When a dicing saw's spindle draws back through the chamber wall, its barrel carries water and silicon slurry toward the drives. This part has to strip it off.
- The barrel is stainless, 64 mm across, with its underside cut flat 25 mm below the axis. It slides 228 mm lengthwise at up to 100 mm/s, and doesn't turn.
- The part lies on the front of a plastic plate that follows the barrel up and down, but stays at the wall when the barrel slides lengthwise. The plate's hole is 0.2 mm larger than the barrel all round.
- A steel plate clamps it from the front. That plate's opening is 3 mm larger than the barrel all round.
- Four M3 screws pass through, 33 mm to each side of the axis and 33 mm above and below it.
- Heads of fixed bushes come within 44.5 mm of the axis on either side.
- It is a wearing part, so it should be cheap. We need 100 a year.

Stripping a barrel with a flat on it calls for a lip of the same shape, which a round shaft seal can't give. A flat sheet of nitrile rubber, 1.5 mm thick, can be laser-cut to any outline without a tool.

The opening is 0.3 mm smaller than the barrel all round: 31.7 mm radius, and a flat 24.7 mm below the axis. The rubber stretches by only 0.3 / 31.7 = 0.9%, so it touches everywhere without gripping hard.

In front, the lip is free for about 3 mm and can give as the barrel comes out. Behind, the plastic plate supports it to within 0.2 mm of the barrel. When the barrel goes back, the lip can't fold over and has to scrape.

Outside it is 84 mm square with 8 mm corners. That leaves 9 mm from each screw's centre to the edge and stays 2.5 mm clear of the bush heads. The four holes are 3.4 mm.

The model, in CadQuery:

```python
"""Wiper. The rubber wiper strips the barrel as it goes back through the wall; its plate leaves the lip free."""

import math
import cadquery as cq

CLEAR = {3: 3.4, 4: 4.5, 5: 5.5, 6: 6.6, 8: 9, 10: 11, 12: 13.5}
BARREL_D = 64
BARREL_FLAT = 25
WIPER_SIDE = 84
WIPER_THICK = 1.5
WIPER_BITE = 0.3

thick = WIPER_THICK
play = -WIPER_BITE

radius = BARREL_D / 2 + play
flat = -BARREL_FLAT - play
half = math.sqrt(radius**2 - flat**2)

layer = (
    cq.Workplane("YZ")
    .rect(WIPER_SIDE, WIPER_SIDE)
    .extrude(thick)
    .edges("|X")
    .fillet(8)
)

barrel_section = (
    cq.Workplane("YZ")
    .moveTo(-half, flat)
    .threePointArc((0, radius), (half, flat))
    .close()
    .extrude(thick)
)

# Clearance holes
seats = cq.Workplane("YZ").rarray(66, 66, 2, 2).circle(CLEAR[3] / 2).extrude(thick)

result = layer.cut(barrel_section).cut(seats)
```
